Design one of the two side plates of a swinging link in a coil tong. The link hangs from a shoulder pin and carries a leg on a knee pin 1,900 mm below.

Datum: the shoulder's centre, seen from outside the link, y upward. A turned hub with ends of 100 mm diameter passes through at (0, 0), and a turned eye with an 88 mm spigot at (0, -1900). Both must end up parallel and carry their pins. A gear sector lies 4 mm behind the inner face, round the hub, and covers the joint there. Two 25 mm hardened dowels, at (18.8, -77.8) and (-35.6, -71.6), drive it from this plate.

Worst loads on this plate are a pull of 160 kN, and 12 kN m of bending in its own plane at the dowels. The next link's edge comes within 73 mm of the centre line. The paint must last indoors. Volume: 20 a year.

The next link limits the half-width to 73 mm, so I take 70 mm: a straight plate 140 mm wide with round ends. At 40 mm thick, the section through the dowel holes sees about 120 MPa from bending and 45 MPa from the pull. S355 covers both together.

The outline is flame-cut and its edges are ground for the paint. Boring finished pin seats 1,900 mm apart would need a large machine, so the plate only receives the turned pieces. The hub's hole is 101 mm and the eye's 90 mm, and this play lets both be lined up on mandrels before welding.

The sector hides the inner side of the hub, which can be welded only from outside. The hole therefore has a 12 mm bevel on the outer face to give that single weld its depth. The dowel holes, 24.97 mm for a press fit, are drilled and reamed after welding, when the sector's teeth can be set true to the link. Their offset makes the plate handed.

CAD program (FreeCAD, mm):

```python
"""Rear inner plate."""

from math import cos, radians, sin
import FreeCAD as App
import Part
from FreeCAD import Vector

SIDES = (1, -1)  # right, left
EDGE_BREAK = 0.4  # on the edges that a hand meets, and for the paint
LINK = 1900
INNER_R = 70
LINK_T = 40
HUB_SEAT = 100
HUB_PLAY = 1
EYE_SEAT = 88
EYE_PLAY = 2  # lets the two eyes of a fork line up on a mandrel
HUB_GROOVE = 12  # the sector covers the shoulders of an inner link's hub, which is welded from outside only, into this bevel in each plate
SECTOR_TEETH = 14
SECTOR_DOWEL_SEAT = 24.97
SECTOR_DOWEL_R = 80
SECTOR_DOWEL_SPREAD = 20


def outline(length, r):
    """A face with round ends, about the origin and a point this length below it."""
    return Part.Face(Part.Wire([
        Part.LineSegment(Vector(r, -length, 0), Vector(r, 0, 0)).toShape(),
        Part.Arc(Vector(r, 0, 0), Vector(0, r, 0), Vector(-r, 0, 0)).toShape(),
        Part.LineSegment(Vector(-r, 0, 0), Vector(-r, -length, 0)).toShape(),
        Part.Arc(Vector(-r, -length, 0), Vector(0, -length - r, 0), Vector(r, -length, 0)).toShape(),
    ]))


def break_edges(part):
    """Chamfers the cut edges of a flat plate on both faces."""
    return part.makeChamfer(EDGE_BREAK, [e for e in part.Edges if e.BoundBox.ZLength < 0.01])


def link_plate(length, r, holes, groove=0):
    part = break_edges(outline(length, r).extrude(Vector(0, 0, LINK_T)))
    for d, (x, y) in [(HUB_SEAT + HUB_PLAY, (0, 0)), (EYE_SEAT + EYE_PLAY, (0, -LINK)), *holes]:
        part = part.cut(Part.makeCylinder(d / 2, LINK_T, Vector(x, y, 0)))
    if groove:
        hub_r = (HUB_SEAT + HUB_PLAY) / 2
        part = part.cut(Part.makeCone(hub_r, hub_r + groove, groove, Vector(0, 0, LINK_T - groove)))
    return part


def sector_dowels(turn):
    return [(SECTOR_DOWEL_R * sin(a), -SECTOR_DOWEL_R * cos(a)) for a in (radians(turn + s * SECTOR_DOWEL_SPREAD) for s in SIDES)]


SECTOR_PHASE = 90 / SECTOR_TEETH  # each sector stands a quarter of a pitch round on its link, so that two equal ones mesh: anticlockwise from the tong's front, so clockwise on this rear plate, which is seen from behind
phase = -SECTOR_PHASE

result = link_plate(LINK, INNER_R, [(SECTOR_DOWEL_SEAT, at) for at in sector_dowels(phase)], HUB_GROOVE)
Part.show(result)
```
